- Closes the top of a robot's head, and holds its stop button and an upward camera. 2,000 a year.
- Datum: upper face, centre line; y from the robot's axis, front negative.
- Button: 16 mm panel thread with nut, at (42, −60). A slap brings 200 N straight down.
- Camera: case 22 × 22 × 9 mm, barrel 13.6 mm, at (−44, −59), looking up.
- Housing below: its edge lies 8 mm down; 150 mm wide in front, from y = −90 to −28.
- Steel shelf: 44 mm wide, top face 14 mm down, with holes for 3.5 mm tapping screws from below at (±12, −46).
- A screen frame, leaning back 30°, cuts into the space at the front edge.
- Wiped daily; no screws may show.

The slap decides this part. The button stands between a screw boss at x = 12 and the side wall near x = 73, so 200 N bends the lid with about 3 N·m. A plain 2.5 mm skin beside the button's hole would see about 70 MPa, more than PC-ABS bears. A round rib of 16 mm radius under the button, reaching 12 mm down, brings that to about 30 MPa. It ends 2 mm above the shelf's level.

The lid is moulded with an 8 mm skirt that stands on the housing's edge and passes the force on. Two bosses reach down to the steel shelf, and their screws come from below, out of sight.

On top, a low ring surrounds the button's 16.2 mm hole. The camera looks out of a shallow dish, 50 mm across. The front edge is cut to the leaning screen frame with 0.2 mm to spare.

The part in CadQuery (millimetres):

```python
"""Top lid."""

import math
import cadquery as cq

THIN = 2.5  # head, neck and small covers
DRAFT = 1
BOSS, PILOT = 7.5, 2.8  # for 3.5 tapping screws
HEAD_Y, HEAD_Z, HEAD_LEAN = -151.5, 1035.5, 30
HEAD_H, HEAD_TOP_ARC = 202, 1100
BEZEL_FRONT = 1
HEAD_SEAM = -17
LENS_D = 10
TOP_W, TOP_FRONT, TOP_BACK, TOP_Z, TOP_CORNER, TOP_SKIRT = 150, -90, -28, 1118, 14, 8
BUTTON_AT, BUTTON_RING, DISH_AT, DISH_D = (42, -60), 38, (-44, -59), 50
BUTTON_RIB = 12  # depth of the ring that bears a slap on the button
NECK_T = 4
NECK_SHELF_Z = 1100
TOP_SCREWS = [(-12, -46), (12, -46)]


def tan(angle):
    return math.tan(math.radians(angle))


def turned(*points):
    """A solid of revolution about z, from (radius, z) points."""
    return cq.Workplane("XZ").polyline(points).close().revolve(360, (0, 0, 0), (0, 1, 0))


def boss(length, depth):
    """A boss for a tapping screw: its mouth is at z = 0, its root at z = length."""
    r, hole = BOSS / 2, PILOT / 2
    return turned(
        (hole + 0.4, 0),
        (r, 0),
        (r + length * tan(0.6), length),
        (0, length),
        (0, depth),
        (hole - depth * tan(0.55), depth),
        (hole, 0.6),
    )


def top_outline(inset, corner=6):
    """The top block from above."""
    def half(y):
        return TOP_W / 2 - inset - (y - TOP_FRONT) * tan(1.5 * DRAFT)

    front, back = TOP_FRONT, TOP_BACK - inset
    points = [
        (-half(front), front + inset),
        (half(front), front + inset),
        (half(back), back),
        (-half(back), back),
        (-half(front), front + inset),
    ]
    return (
        cq.Sketch()
        .polygon(points)
        .vertices(">Y")
        .fillet(TOP_CORNER - inset)
        .reset()
        .vertices("<Y")
        .fillet(corner - inset)
        .reset()
    )


def top_lid_skin():
    """The lid of the top block; its top is at z = 0."""
    skin = (
        cq.Workplane("XY", origin=(0, 0, -TOP_SKIRT))
        .placeSketch(top_outline(0))
        .extrude(TOP_SKIRT, taper=2 * DRAFT)
        .faces(">Z")
        .edges()
        .fillet(1.5)
    )

    # guard ring and 16 mm panel hole of the stop button
    r = BUTTON_RING / 2
    ring = turned((r - 4, 0), (r, 0), (r - 1, 2.5), (r - 3, 2.5))
    panel_hole = cq.Workplane("XY").circle(8.1).extrude(2 * THIN, both=True)
    skin = skin.union(ring.translate((*BUTTON_AT, 0))).cut(panel_hole.translate((*BUTTON_AT, 0)))

    # the upward camera looks out of a shallow dish
    dish = turned(
        (0, -4),
        (LENS_D / 2 + 2, -4),
        (LENS_D / 2 + 2, -1.3),
        (DISH_D / 2 - 1, -0.6),
        (DISH_D / 2, 0.1),
        (0, 0.1),
    )
    return skin.cut(dish.translate((*DISH_AT, 0)))


def head_room(gap):
    """The flat arc along the top of the leaning head, with a gap around it."""
    return (
        cq.Workplane("XY", origin=(0, HEAD_H / 2 - HEAD_TOP_ARC, HEAD_SEAM))
        .circle(HEAD_TOP_ARC + gap)
        .extrude(BEZEL_FRONT + gap - HEAD_SEAM, taper=1.5 * DRAFT)
        .rotate((0, 0, 0), (1, 0, 0), 90 - HEAD_LEAN)
        .translate((0, HEAD_Y, HEAD_Z - TOP_Z))
    )


inside = (
    cq.Workplane("XY", origin=(0, 0, -TOP_SKIRT))
    .placeSketch(top_outline(THIN))
    .extrude(TOP_SKIRT - THIN, taper=2 * DRAFT)
)
front_gap = (
    cq.Workplane("YZ")
    .polyline([
        (TOP_FRONT - 5, -TOP_SKIRT - 1),
        (TOP_FRONT + 3.6, -TOP_SKIRT - 1),
        (TOP_FRONT + 3.3, -5.2),
        (TOP_FRONT - 5, -5.2),
    ])
    .close()
    .extrude(TOP_W, both=True)
)
lid = top_lid_skin().cut(inside).cut(head_room(0.2)).cut(front_gap)

length, r = TOP_Z - NECK_SHELF_Z - NECK_T, BUTTON_RING / 2 - 3
for x, y in TOP_SCREWS:
    lid = lid.union(boss(length - 1, length - THIN - 0.2).translate((x, y, -length)))
rib = turned((r - 0.8, -1), (r - 0.6, -BUTTON_RIB), (r + 0.6, -BUTTON_RIB), (r + 0.8, -1))
lid = lid.union(rib.translate((*BUTTON_AT, 0)))

result = lid
```
